Feet must not get under the side of our driverless truck, whose side wall stops 45 mm above the floor. Please design the toe guard that narrows that gap. Low trolleys hit it too, so depots will replace it often.

It lies on the wall's flat outer face. With z from the floor and y along the truck, the wall has M6 threads at y = -258, -486 and -712, each at z = 56 and z = 79. The guard round the rear corner ends at y = -733, and the two must not touch. Stay ahead of it and behind y = -235. Keep at least 25 mm off the floor and below z = 138, where the bumper's brackets begin.

Dry floors, some wet mopping. Two per truck, 300 a year.

This is a wear part, so it should be cheap, flat and quick to change. I make it from 1.9 mm S235 sheet, laser-cut and powder-coated against mopping water. A thin strip dents and is thrown away, while the wall behind keeps its shape.

It is 488 long and 70 high, from z = 32 to 102. That hangs 13 below the wall's edge and leaves 32 to the floor, enough to pass over joints. The upper part lies flat against the wall, so a kick is backed by the wall and not by the screws.

The rear end stops at y = -731, 2 mm short of the next guard. The corners have 3 mm radii.

Six 6.6 mm holes match the wall's M6 threads. Pairs of screws one above the other stop the lower edge from being levered outwards. The strip has no bends or handed features, so the same part fits both sides of the truck.

CAD program (FreeCAD, mm):

```python
"""Side guard."""

import FreeCAD as App
import Part
from FreeCAD import Vector

T2 = 1.9
CLEAR = {3: 3.4, 4: 4.5, 5: 5.5, 6: 6.6, 8: 9, 10: 11, 12: 13.5, 16: 17.5, 20: 22}  # clearance holes
GUARD_Z, GUARD_Y, GUARD_T = (32, 102), (-731, -243), T2
GUARD_SCREWS = [(y, z) for y in (-258, -486, -712) for z in (56, 79)]


def make_side_guard():
    guard = Part.makeBox(GUARD_T, GUARD_Y[1] - GUARD_Y[0], GUARD_Z[1] - GUARD_Z[0],
                         Vector(-GUARD_T / 2, GUARD_Y[0], GUARD_Z[0]))
    corners = [e for e in guard.Edges if e.BoundBox.XLength > GUARD_T / 2]
    guard = guard.makeFillet(3, corners)
    holes = [Part.makeCylinder(CLEAR[6] / 2, 2 * GUARD_T, Vector(-GUARD_T, y, z), Vector(1, 0, 0))
             for y, z in GUARD_SCREWS]
    return guard.cut(holes)


result = make_side_guard()
Part.show(result)
```
